Two plates with inner faces 200 mm apart carry a robot's gripper, and this part spans them. Each plate holds a thin ball bearing, 20 × 32 × 7 mm, flush with its inner face. The bearing's inner ring is 23.8 mm across and its corner clears a fillet of 0.3 mm at most. Arms with 22 mm split clamps grip the part, in the worst case with one clamp in the middle that pushes and pulls with 2,450 N. The outer rings are pressed into the plates, so the inner ones must go on by hand. Screwing the plates together must not squeeze the bearings. 300 a year, for a dry hall.

In the worst case the shaft is a beam between bearing centres 207 mm apart, loaded in the middle: 2,450 × 0.207/4 = 127 N m. On 22 mm that is 121 MPa. Stainless 304 yields at about 205, so the full 22 mm is kept from shoulder to shoulder and the clamps can sit anywhere along it. The load reverses, so this still has to be proved in fatigue.

It is turned, 214 mm long. The journals are 19.99 mm, so the inner rings slide on by hand. The shoulders stand 199.9 mm apart, 0.1 mm less than the plates. That end play keeps the plate screws from loading the balls. At 22 mm the shoulders touch only the inner rings.

Each shoulder has a fillet of 0.2 mm. It softens the notch and still clears the ring's corner, so the ring seats on the face. The ends have 0.5 mm chamfers to lead into the bearings.

The part in build123d (millimetres):

```python
"""Wrist shaft."""

from build123d import *

LEAD = 0.5  # lead-in chamfer of the shaft's ends
SLIDING = 0.01  # play of the inner rings on their h6 journals
SHAFT_D = 22
CARRIER_GAP = 200
WRIST_BEARING = (20, 32, 7, 23.8)  # 6804-2RS C3
WRIST_END_PLAY = 0.1  # of the shaft between its two bearings, so that the screws that join the plates can't clamp them
WRIST_FILLET = 0.2  # at a shaft's shoulders: the corner of a 6804's inner ring clears 0.3 at most (ISO 582)


def outline(corners, plane=Plane.XY):
    """A polygon through corners (x, y) or (x, y, radius)."""
    points = [c[:2] for c in corners]
    turning = sum(a[0] * b[1] - b[0] * a[1] for a, b in zip(points, points[1:] + points[:1]))
    with BuildSketch(plane) as sketch:
        Polygon(*(points if turning > 0 else points[::-1]), align=None)
        for x, y, radius in (c for c in corners if len(c) == 3):
            fillet(sketch.vertices().sort_by_distance((x, y, 0))[0], radius)
    return sketch.sketch


def section(points):
    """The half section (radius, z) of a round piece."""
    return outline(points, Plane.XZ)


def stepped(steps):
    """The section of a shaft from steps (diameter, from z, to z). Both ends are chamfered, and so is the edge of any step of more than 2.5 in diameter; lower shoulders stay square."""
    points = []
    for k, (d, z0, z1) in enumerate(steps):
        r = d / 2
        points += [(r - LEAD, z0), (r, z0 + LEAD)] if k == 0 or steps[k - 1][0] < d - 2.5 else [(r, z0)]
        points += [(r, z1 - LEAD), (r - LEAD, z1)] if k == len(steps) - 1 or steps[k + 1][0] < d - 2.5 else [(r, z1)]
    return [(0, steps[0][1]), *points, (0, steps[-1][2])]


WRIST_END, WRIST_SHOULDER = CARRIER_GAP / 2 + WRIST_BEARING[2], (CARRIER_GAP - WRIST_END_PLAY) / 2
WRIST_JOURNAL = WRIST_BEARING[0] - SLIDING
WRIST_SHAFT = [(WRIST_JOURNAL, -WRIST_END, -WRIST_SHOULDER), (SHAFT_D, -WRIST_SHOULDER, WRIST_SHOULDER), (WRIST_JOURNAL, WRIST_SHOULDER, WRIST_END)]

with BuildPart() as shaft:
    revolve(section(stepped(WRIST_SHAFT)), Axis.Z)
    shoulders = shaft.edges().filter_by(GeomType.CIRCLE).filter_by_position(Axis.Z, -CARRIER_GAP / 2, CARRIER_GAP / 2)
    fillet(shoulders.group_by(SortBy.RADIUS)[0], WRIST_FILLET)

result = shaft.part
```
